- Closes an unused hole in the top ledge of a grinding machine's cast-iron bed, so that coolant and grit stay out of the valve room below.
- The hole is 16 mm across and 40 mm deep, through a flat, milled, level face. Its axis is the datum.
- The bed's front edge is 42 mm from the axis. Behind the axis, from 20 mm on, a moving dog passes 16 mm above the ledge. A hand lever's 25 mm ball rests with its middle 22 mm to the right of the axis, 22 mm in front of it and 24 mm above the ledge, and swings forward from there.
- No working load, but it must not come out by hand or rattle loose, and sleeves and rags wipe over it.
- Splashed with water-based coolant all day.
- 20 a year.

The cap has to seal by sitting tight and flat, and nobody needs to remove it, so it has no thread and no screw. I turn it from mild steel bar in one piece and paint its head. The stub stays bare, as a coat of only 0.05 mm would take its press fit from 0.03 to 0.13 mm.

The stub is 16.03 mm across, a 0.03 mm press fit in the 16 mm hole, and 12 mm long, which is enough to hold a part with no load on it. A 1 mm chamfer at its end starts it straight. In a plain corner under the head, a turning tool leaves a radius of some 0.4 mm, which would catch on the hole's edge and hold the head a few tenths off the ledge. So the stub has a groove 1 mm wide and 0.5 mm deep right under the head, and the radius lies in there, clear of the hole's edge. Between groove and chamfer, 10 mm of the stub still grips the hole.

The head is 46 mm across, so it covers the ledge for 15 mm all round the hole, and coolant has a long way to creep. Its 23 mm radius stays well behind the bed's front edge. At 8 mm high it leaves another 8 mm under the passing dog, and 6 mm to the lever's ball. The top edge has a 1 mm chamfer, because hands and rags meet it.

CAD program (build123d, mm):

```python
"""Ledge cap."""

from build123d import *

Y = Vector(0, 1, 0)
Z = Vector(0, 0, 1)
ADD = Mode.ADD
LEDGE_CAP_SIZE = (46, 8)
LEDGE_HOLE = 16


def outline(points):
    """A sketch through the corners (u, v) or (u, v, radius)."""
    area = sum(a[0] * b[1] - b[0] * a[1] for a, b in zip(points, [*points[1:], points[0]]))
    with BuildSketch() as sketch:
        Polygon(*[p[:2] for p in (points if area > 0 else points[::-1])], align=None)
        for u, v, *radius in points:
            if radius and radius[0]:
                fillet(sketch.vertices().sort_by_distance((u, v, 0))[0], radius[0])
    return sketch.sketch


def turn(profile, axis=Z, mode=ADD, at=(0, 0, 0)):
    """Revolves the corners (place along the axis, radius[, fillet]) about the axis through at."""
    plane = Plane(at, x_dir=axis, z_dir=Y if axis is Z else Z)
    revolve(plane.location * outline(profile), Axis(at, axis), mode=mode)


def steps(start, *lands, hole=0, edge=0):
    """A turned profile from start: each land is (diameter, where it ends); edge chamfers both ends."""
    points, place = [], start
    for d, end in lands:
        points, place = [*points, (place, d / 2), (end, d / 2)], end
    if edge:
        first, last = points[0][1], points[-1][1]
        points = [(start, first - edge), (start + edge, first), *points[1:-1], (place - edge, last), (place, last - edge)]
    return [(start, hole / 2), *points, (place, hole / 2)]


d, high = LEDGE_CAP_SIZE
stub = LEDGE_HOLE + 0.03
with BuildPart() as cap:
    turn(steps(-12, (stub, -1), (stub - 1, 0), (d, high), edge=1))  # the groove under the head takes the turning tool's radius

result = cap.part
```
